A spring closes a circuit breaker by turning a shaft. This part joins spring and shaft, and hands surplus energy to a damper.

- Shaft: 20 mm, turning clockwise. The end of its bush is the datum along the axis.
- Spring pin: 16.05 mm, pressed in 31 mm from the shaft's axis. The spring pulls on it with up to 2,110 N, 44 mm from the datum; torque reaches 43 N m.
- Damper lever: 6 mm thick, 3 to 9 mm from the datum. The centre of its round nose, radius 8, rests 52.5 mm from the shaft's axis at 45° (anticlockwise from right).
- When the spring pin stands at 40°, the nose must be pushed 9 mm outwards. Up to 20 J goes that way each time.
- Room along the shaft: 14 mm from the datum.
- 10,000 operations; 600 parts a year.

Hub, pin seat and beak lie in one plane, so the crank is a flat outline, laser cut from 12 mm 42CrMo4. Shaft bore and pin seat are reamed afterwards. The full 12 mm holds the overhung pin, and 6 mm of wall surrounds its seat.

A 5 mm cross pin through the 32 mm hub carries the torque. The spring loads each shear face with 43/0.02 = 2,150 N, or 110 MPa. The damper's blow is harder: the beak's flank meets the nose when the pin stands at 55°, and 20 J within the 15° that are left is about 75 N m on average, or some 190 MPa, to be proved by test.

A tapering beak reaches past the pin to meet the lever. Its tip has a 2 mm radius, centred 51.5 mm from the shaft: 52.5 + 9 − 8 − 2. It stands 7° round from the pin, so it is almost under the nose when the pin reaches 40°. Stopping 20 J in 9 mm means about 2.2 kN, repeated 10,000 times on a small radius. The beak is therefore induction hardened, while hub and seat stay tough.

The model, in FreeCAD:

```python
"""Closing crank. Once the breaker's contacts are home, its beak drives the damper lever outwards: of the 8 to 20 J that are left, under 1 J reaches the pawl that then stops the shaft.
Drawn as seen from the bush, whose end, the datum, lies 0.3 mm beyond the face at z = 12. The spring pin stands out from the face at z = 0."""

import FreeCAD as App
import Part
from FreeCAD import Vector
from math import acos, atan2, cos, degrees, radians, sin, sqrt


def polar(centre, radius, angle):
    return centre + Vector(radius * cos(radians(angle)), radius * sin(radians(angle)), 0)


def heading(a, b):
    return degrees(atan2(b.y - a.y, b.x - a.x))


def arc(centre, radius, start, end):
    return Part.Arc(*(polar(centre, radius, angle) for angle in (start, (start + end) / 2, end)))


ZERO = Vector(0, 0, 0)
SHAFT_D = 20
HUB_D = 32
LEVER_T = 12
CROSS_PIN = 5
CRANK_WALL = 6
CLOSING_CRANK_R, CLOSING_SEAT = 31, 16
BEAK, BEAK_R = polar(ZERO, 51.5, 7), 2

radius = CLOSING_CRANK_R
pin = CLOSING_SEAT
hollow = 5  # fillet between the hub and the arm

# The beak's flanks are tangent to the round end of the arm
eye = Vector(radius, 0, 0)
big = pin / 2 + CRANK_WALL
aim = heading(eye, BEAK)
flank = degrees(acos((big - BEAK_R) / eye.distanceToPoint(BEAK)))

# Each fillet touches the hub and one straight side of the arm
fillet_y = big + hollow
fillet_x = sqrt((HUB_D / 2 + hollow) ** 2 - fillet_y ** 2)
lean = degrees(atan2(fillet_y, fillet_x))

# Outline, counterclockwise from the top of the hub
hub = arc(ZERO, HUB_D / 2, lean, 360 - lean)
lower_fillet = arc(Vector(fillet_x, -fillet_y, 0), hollow, 180 - lean, 90)
lower_end = arc(eye, big, -90, aim - flank)
tip = arc(BEAK, BEAK_R, aim - flank, aim + flank)
upper_end = arc(eye, big, aim + flank, 90)
upper_fillet = arc(Vector(fillet_x, fillet_y, 0), hollow, -90, lean - 180)

outline = [
    hub,
    lower_fillet,
    Part.LineSegment(lower_fillet.EndPoint, lower_end.StartPoint),
    lower_end,
    Part.LineSegment(lower_end.EndPoint, tip.StartPoint),
    tip,
    Part.LineSegment(tip.EndPoint, upper_end.StartPoint),
    upper_end,
    Part.LineSegment(upper_end.EndPoint, upper_fillet.StartPoint),
    upper_fillet,
]
blank = Part.Face(Part.Wire([curve.toShape() for curve in outline]))
part = blank.extrude(Vector(0, 0, LEVER_T))

# Shaft, pin and cross pin
part = part.cut(Part.makeCylinder(SHAFT_D / 2, LEVER_T + 2, Vector(0, 0, -1)))
part = part.cut(Part.makeCylinder(pin / 2, LEVER_T + 2, Vector(radius, 0, -1)))
part = part.cut(Part.makeCylinder(CROSS_PIN / 2, 60, Vector(0, -30, LEVER_T / 2), Vector(0, 1, 0)))

result = part
Part.show(result)
```
